- Front cross wall of a battery module: passes cooling air, keeps a poked wire off the live fuse just behind, and carries the module's face. 8,000 a year.
- Millimetres; x from inboard side, y from case front, z from mid-height. Cells' side at y 28.
- Case inside: x 1–208, z ±30.2; a step fills x below 17 up to z −25.2; tray sides reach z −9. Its M3 holes: top y 9, x 36/58/132/162/192, and (7.8, 20); sides y 9, z 9; floor y 9, x 36/180.
- Cell holders: tongues 12×1.8, z 11, x 54.2/121.5/130.3/197.6; barriers 0.8, x 49.8/125.9/202. Struts at z 27 push forward, 5.7 kN in shock.
- Bezel screws x 51/202.5, z ±24.5, 100 N pull; latch bracket x 40.5, z −10/7.
- Switch: 10 mm bush (162, 0), peg 8.5 higher.
- Wires: 6 mm grommet (27, −22); ties (162, 21.8), (33, 0).
- Latch set from above at x 27.3, y 5.6.

Air must get in here, but a straight wire must not reach the fuse. Fifteen louvres, in three columns of five, let the air in: each hood stands 5 mm forward and opens only along its lower edge, so a wire pushed in level from the front meets steel. One that slants upward need not. The mouth is 4 mm deep, so a straight 1 mm wire slips under the lip from 14.5° on (4 mm x sin 14.5° = 1.0 mm), and the fuse's live clip stands 3.5 mm behind the wall, up to z −1.5. Five even rows, 10 mm apart, would have mouths at z −14 and −4, and through these the wire would touch the clip.

The rows therefore leave a gap there. The two lower ones have their mouths at z −25 and −16. To slip in at −16, the wire would have to start at −16 − 1 − 30 x tan 14.5° = −24.8 in the module's face, 30 mm in front of the lip. The vent's holes end at −23.6, and must never reach lower; for the mouth at −25 they already end too high. The three upper rows open at z −1 and above, so a slanted wire that enters there rises clear over the clip, and meets the holders or the cells' sleeves. The hoods are 7 mm high, so that five rows still fit below the struts.

The wall is a pan stamped from 1 mm DC01 steel, painted because the steel has no zinc. Its flanges run 26.5 mm forward under the lid, along the sides and on the floor. They leave out the tray's step, and the side ones start above the tray's edges. Ten tapped M3 collars in them take the case's screws, so no loose nut is needed inside a closed case.

The cell holders' struts meet the wall 3 mm below its upper edge, beside the bend. A shock therefore goes nearly edge-on into the top flange, and little of it into the slotted web. Averaged over the section through its five front screws, that is 5,700 N / (188 x 1 mm) = 30 MPa. Beside the bend it is far more: each of the four struts lands 2.7 mm below the flange's middle and bends the sheet with 1,425 N x 2.7 mm = 3,850 N mm. Even at a yield of 280 MPa, 1 mm sheet bears only 70 N mm per mm of width, so each strut would need 55 mm, and the middle two stand 18 mm apart. The wall will dent there in such a shock, so it misses this need. Before it is made, a steel block 7 mm wide, 5 mm high and 12 mm deep must be welded into the bend in front of each strut, against the web and under the top flange. Over its 12 mm, the 3,850 N mm become a push of 3,850 / 12 = 320 N on the flange, which the lid backs. A module with these blocks must then stand the shock on test. The model below still lacks these blocks.

Seven slots locate holders and barriers, with 0.3 mm of play. A 4 mm hole in the top flange admits the key that sets the latch.

The part in CadQuery (millimetres):

```python
"""Front wall. Its louvres let the air in, and keep a straight wire that is poked through the vent off the live fuse."""

import cadquery as cq

LEFT, RIGHT, REAR, DOWN, UP = (-1, 0, 0), (1, 0, 0), (0, 1, 0), (0, 0, -1), (0, 0, 1)
SIDES = (1, -1)
MODULE_W, MODULE_H = 209, 62.4
CASE = 1
TOP = MODULE_H / 2
INSIDE = TOP - CASE
REBATE_W, REBATE_H = 12, 5  # the tray's step, which the wall leaves out
FRONT_FLANGE_Y, FRONT_WALL_Y = 1.5, 28  # the wall by its face toward the cells
WALL_EAR_Z, WALL_HEAD_X, WALL_FOOT_X = (-7, 26), (3 * CASE, MODULE_W - 3 * CASE), (20, MODULE_W - 3 * CASE)  # their flanges
LOUVRE_XS, LOUVRE_W, LOUVRE_H = ((72, 118), (134.5, 151), (173, 194)), 7, 5  # in the front wall
LOUVRE_ZS = (-21.5, -12.5, 2.5, 11.5, 20.5)  # no mouth where a wire slanted up from the vent would meet the fuse's clip
BOSS_XS = (51, 202.5)
BOSS_Z = 24.5
VENT_X = 162
SLIDER_T = 1.5
SLIDER_X = (7, 32)
BOLT_X = SLIDER_X[0] + SLIDER_T / 2
SPRING_Y = 20
BRACKET_X = (11, 30.5, 48.4)
BRACKET_SCREW_X, BRACKET_SCREW_ZS = 40.5, (-10, 7)
MICRO_T = 6.4
LEVER_AT = (-8.6, 7.6)
ADJUSTER_REACH = 14.5
MICRO_Y = 11.5
ROTARY_BUSH_D = 10
ROTARY_PEG = 8.5
GROMMET_AT = (27, -22)
GROMMET_D = 6
CELL_L = 65.5
HOLDER_T = 1.8
BARRIER_T = 0.8
BLOCK_GAP = 7
BLOCK_W = CELL_L + 2 * HOLDER_T
BLOCK_PITCH = BLOCK_W + BLOCK_GAP
BLOCK_XS = [53.3 + BLOCK_PITCH * k for k in range(2)]
BARRIER_XS = [BLOCK_XS[0] - BLOCK_GAP / 2 + BLOCK_PITCH * k for k in range(3)]
ARM_Z = 11
ARM_W = 18
TONGUE_W = 12
LEAD_NOTCH_W = 3.5
LEAD_NOTCH_Z = ARM_Z + (ARM_W + LEAD_NOTCH_W) / 2
FRONT_WALL_TIE_X = 33
M3_CLEAR = 3.4
COLLAR_H = 1.1
BRIDGE_L, BRIDGE_W, BRIDGE_H = 18, 4, 3  # for cable ties 2.5 wide
WALL_SCREW_XS = (36, 58, 132, 162, 192)
WALL_SCREW_Y, WALL_SCREW_Z, FLOOR_SCREW_XS = 9, 9, (36, 180)


def spot(x, y, z, out):
    """A place whose z axis points out of a face, toward the head of a fastener."""
    return cq.Plane(origin=(x, y, z), xDir=REAR if out[0] else RIGHT, normal=out)


def middle(pair):
    return (pair[0] + pair[1]) / 2


def span(pair):
    return pair[1] - pair[0]


def about(centre, size):
    return (centre - size / 2, centre + size / 2)


FRONT_LID_SCREWS = [spot(x, WALL_SCREW_Y, TOP, UP) for x in WALL_SCREW_XS]
FRONT_LID_SCREWS += [spot(x, WALL_SCREW_Y, WALL_SCREW_Z, out) for x, out in ((0, LEFT), (MODULE_W, RIGHT))]
FRONT_LID_SCREWS += [spot(BOLT_X, SPRING_Y, TOP, UP)]  # its collar seats the latch spring
FRONT_FLOOR_SCREWS = [spot(x, WALL_SCREW_Y, -TOP, DOWN) for x in FLOOR_SCREW_XS]
BEZEL_SCREWS = [(x, s * BOSS_Z) for x in BOSS_XS for s in SIDES]
BRACKET_SCREWS = [(BRACKET_SCREW_X, z) for z in BRACKET_SCREW_ZS]
ADJUSTER = (BRACKET_X[1] - MICRO_T / 2, MICRO_Y - LEVER_AT[0] - ADJUSTER_REACH)
FRONT_WALL_BRIDGES = [(VENT_X, LEAD_NOTCH_Z, 0), (FRONT_WALL_TIE_X, 0, 90)]  # x, z, turn


def block(xs, ys, zs):
    return cq.Workplane("XY", origin=(middle(xs), middle(ys), middle(zs))).box(abs(span(xs)), abs(span(ys)), abs(span(zs)))


def bores(points, d):
    """Drills through the wall, at points in x and z."""
    return cq.Workplane("XZ", origin=(0, FRONT_WALL_Y, 0)).pushPoints(points).circle(d / 2).extrude(CASE)


def fold(outer, inner, bends):
    """Bent sheet between two blocks, rounded at the bends."""
    return outer.edges(bends).fillet(2 * CASE).cut(inner.edges(bends).fillet(CASE))


def wall_pan(y, end):
    """A cross wall with its outer face at y and four flanges that reach to end."""
    web = block((3 * CASE, MODULE_W - 3 * CASE), (y - CASE, y), about(0, 2 * INSIDE - 4 * CASE))
    rebate = block((0, REBATE_W + REBATE_H), (end, y), (-TOP, REBATE_H - INSIDE + 0.4))
    head = fold(
        block(WALL_HEAD_X, (end, y), (0, INSIDE)),
        block(WALL_HEAD_X, (end, y - CASE), (0, INSIDE - CASE)),
        "|X and >Y and >Z",
    )
    foot = fold(
        block(WALL_FOOT_X, (end, y), (-INSIDE, 0)),
        block(WALL_FOOT_X, (end, y - CASE), (CASE - INSIDE, 0)),
        "|X and >Y and <Z",
    )
    ears = fold(
        block((CASE, MODULE_W - CASE), (end, y), WALL_EAR_Z),
        block((2 * CASE, MODULE_W - 2 * CASE), (end, y - CASE), WALL_EAR_Z),
        "|Z and >Y",
    )
    return web.cut(rebate).union(head).union(foot).union(ears)


def louvre(xs):
    """A hood pressed up from the sheet, open downward."""
    mouth = -LOUVRE_W / 2
    side = (
        cq.Workplane("YZ", origin=(xs[0], 0, 0))
        .polyline([(0, mouth), (0, -mouth), (-LOUVRE_H, mouth)])
        .close()
        .extrude(span(xs))
    )
    plan = (
        cq.Workplane("XY")
        .polyline([(xs[0], 0), (xs[1], 0), (xs[1] - LOUVRE_H, -LOUVRE_H), (xs[0] + LOUVRE_H, -LOUVRE_H)])
        .close()
        .extrude(LOUVRE_W, both=True)
    )
    return side.intersect(plan)


def tongue_slots(z):
    """Slots in a cross wall for the cell holders and barriers."""
    holders = [about(x + w, HOLDER_T + 0.3) for x in BLOCK_XS for w in (HOLDER_T / 2, BLOCK_W - HOLDER_T / 2)]
    return [(xs, about(z, TONGUE_W + 0.3)) for xs in holders + [about(x, BARRIER_T + 0.3) for x in BARRIER_XS]]


wall = wall_pan(FRONT_WALL_Y, FRONT_FLANGE_Y)

for xs in LOUVRE_XS:
    hood = louvre(xs)
    for z in LOUVRE_ZS:
        wall = wall.union(hood.translate((0, FRONT_WALL_Y - CASE, z))).cut(hood.translate((0, FRONT_WALL_Y, z)))

for xs, zs in tongue_slots(ARM_Z):
    wall = wall.cut(block(xs, (FRONT_WALL_Y - CASE, FRONT_WALL_Y), zs))

# Extruded and tapped collars
for place in FRONT_LID_SCREWS + FRONT_FLOOR_SCREWS:
    collar = cq.Workplane(place).workplane(offset=-2 * CASE).circle((3 + CASE) / 2).extrude(-COLLAR_H)
    bore = cq.Workplane(place).workplane(offset=-CASE).circle(3 / 2).extrude(-CASE - COLLAR_H)
    wall = wall.union(collar).cut(bore)

wall = (
    wall.cut(bores(BEZEL_SCREWS + BRACKET_SCREWS, M3_CLEAR))
    .cut(bores([(VENT_X, 0)], ROTARY_BUSH_D + 0.2))
    .cut(bores([(VENT_X, ROTARY_PEG)], 2.8))
    .cut(bores([GROMMET_AT], GROMMET_D))
)

# Straps lanced up from the sheet: a cable tie goes under each.
half = BRIDGE_L / 2
arch = [(-half, 0), (BRIDGE_H - half, BRIDGE_H), (half - BRIDGE_H, BRIDGE_H), (half, 0)]
strap = (
    cq.Workplane("XY")
    .polyline([(x, y - CASE) for x, y in arch] + arch[::-1])
    .close()
    .extrude(BRIDGE_W / 2, both=True)
)
gap = block(about(0, BRIDGE_L), (-CASE, 0), about(0, BRIDGE_W))
for x, z, turn in FRONT_WALL_BRIDGES:
    wall = wall.cut(gap.rotate((0, 0, 0), (0, 1, 0), turn).translate((x, FRONT_WALL_Y, z)))
    wall = wall.union(strap.rotate((0, 0, 0), (0, 1, 0), turn).translate((x, FRONT_WALL_Y, z)))

# for the key that sets the latch switch
wall = wall.cut(cq.Workplane("XY", origin=(*ADJUSTER, INSIDE - CASE)).circle(4 / 2).extrude(CASE))

result = wall
```
